- This is the coldest point of a cryopump, at about 15 K. It closes the end of a helium cylinder and cools an array of panels, with some 6 W to give. Heights are from its lower face.
- Cylinder: steel tube, 32 mm outside, 30 mm inside, ending at 39 mm.
- Inside, a displacer comes down to 11 mm and strokes 25 mm. It is 29 mm across over its lowest 14 mm and 29.7 mm above that. Its 3 mm gas outlets travel between 20 and 45 mm.
- Panels: clamped under the lower face by four M4 x 12 screws on a 47 mm circle, at 45° and each 90° on. The panels and foil are 1.6 mm thick together.
- The array's other cones slip up over this part; their holes are 62 mm across.
- A temperature sensor, 8 mm across with an M3 screw, sits 23.5 mm from the axis at 270°, facing up.
- Pressure: helium at 25 bar inside, high vacuum outside.
- Yearly quantity: 300.

One piece of copper closes the cylinder and carries the panels, so no joint lies between the gas and the clamping face. It is turned from OFHC bar and vacuum brazed to the tube.

The sleeve is 38 mm across and reaches 48 mm up, past the outlets' highest edge at 46.5 mm. Its bare copper bore ends at 39 mm, though, where the steel tube begins. Gas leaving the displacer thus runs down beside copper alone only until the outlets reach that edge. Over the last 7.5 mm of the upstroke it comes out against steel, and at the top only the end of its way, from 39 down to 36 mm, lies beside bare copper. The 4 mm wall carries 2.5 × 15 / 4 = 9 MPa, which soft, brazed copper bears easily. The floor is 10 mm thick and stays 1 mm clear of the displacer.

A flange 56 mm across and 8 mm thick takes the screws. It passes the cones' 62 mm holes with 3 mm a side. Its M4 and M3 threads go right through, since they lie outside the sleeve and cannot open the helium space. The sensor fits on the flange's upper side, with 0.5 mm to the sleeve and to the rim.

CAD program (OpenSCAD, mm):

```openscad
// Second station.

$fn = 96;
eps = 0.01;

DIAGONAL = [45:90:315];
BORE_2 = 30;
SLEEVE_2 = 39;
BRAZE_LAP = 9;
TUBE_2 = 32;
STATION_2_OUT = [56, 38];  // diameters of the flange and the sleeve
FLANGE = 8;
FLOOR = 10;
HOLE_RADIUS = 23.5;
ARRAY_HOLES = [for (a = DIAGONAL) HOLE_RADIUS * [cos(a), sin(a)]];
DIODE_AT = [0, -HOLE_RADIUS];

height = SLEEVE_2 + BRAZE_LAP;

module outside() {
    cylinder(d = STATION_2_OUT[0], h = FLANGE);
    cylinder(d = STATION_2_OUT[1], h = height);
}

module inside() {
    translate([0, 0, FLOOR])
        cylinder(d = BORE_2, h = height - FLOOR);
    translate([0, 0, SLEEVE_2])
        cylinder(d = TUBE_2 + 0.1, h = BRAZE_LAP + eps);
}

module holes(places, d) {
    for (p = places)
        translate([p[0], p[1], -eps])
            cylinder(d = d, h = FLANGE + 2 * eps);
}

difference() {
    outside();
    inside();
    holes(ARRAY_HOLES, 4);
    holes([DIODE_AT], 3);
}
```
